On landing, the two front legs of a spraying drone try to spread, and this part ties them together. The legs are 30 mm tubes whose axes lie 428 mm apart at its height and lean inward by 10° toward the top. A split clamp on each leg offers a 20 mm round bore, which reaches 48 mm inboard from the leg's axis and has an M5 cross bolt at 38 mm. A hard landing pulls with about 320 N, and a sideways touchdown can push instead. It gets wet with fertiliser and pesticide; 20,000 a year.

A straight tube of 6061-T6 fills the round clamps and takes both pull and push. It is sawn and drilled, with no bends or end fittings.

The outside is 20 mm to suit the bores, and the wall is 1.5 mm. In tension 320 N / 71 mm² at a bolt hole is under 5 MPa; in compression the tube would buckle only at about 14 kN over 428 mm. The bolt matters more: on two walls it presses with 320 / (2 x 5 x 1.5) = 21 MPa, which is still low.

At 382 mm long, each end stops 23 mm from the leg's axis. That clears the leaning leg and leaves 25 mm inside the clamp. The 5.5 mm cross holes lie 352 mm apart, about 15 mm from the ends.

The part in CadQuery (millimetres):

```python
"""Brace front. z runs along the tube, from midway between the legs."""

from math import hypot, radians, sin
import cadquery as cq

SIDES = (-1, 1)
SKID_Y = 250
SKID_LEAN = 10.5
SKID = [(-336, 436), (-404, 95), (-362, 0), (-257, 0), (-141, 111), (110, 111), (222, 0), (374, 0), (376, 104), (232, 552)]
BRACE_D = 20
BRACE_WALL = 1.5
BRACE_AT = 105
BRACE_START = 22
BRACE_BOLT = 38

# the brace meets the leaning front leg BRACE_AT up from the skid's last corner
top, low = SKID[0], SKID[1]
rise = (top[1] - low[1]) / hypot(top[0] - low[0], top[1] - low[1])
brace_span = SKID_Y - (low[1] + BRACE_AT * rise) * sin(radians(SKID_LEAN))
half = int(brace_span - BRACE_START)

tube = (
    cq.Workplane("XY")
    .circle(BRACE_D / 2)
    .circle(BRACE_D / 2 - BRACE_WALL)
    .extrude(half, both=True)
)

# bolt holes across the tube
brace_holes = (
    cq.Workplane("YZ")
    .pushPoints([(0, s * (brace_span - BRACE_BOLT)) for s in SIDES])
    .circle(5.5 / 2)
    .extrude(BRACE_D, both=True)
)

result = tube.cut(brace_holes)
```
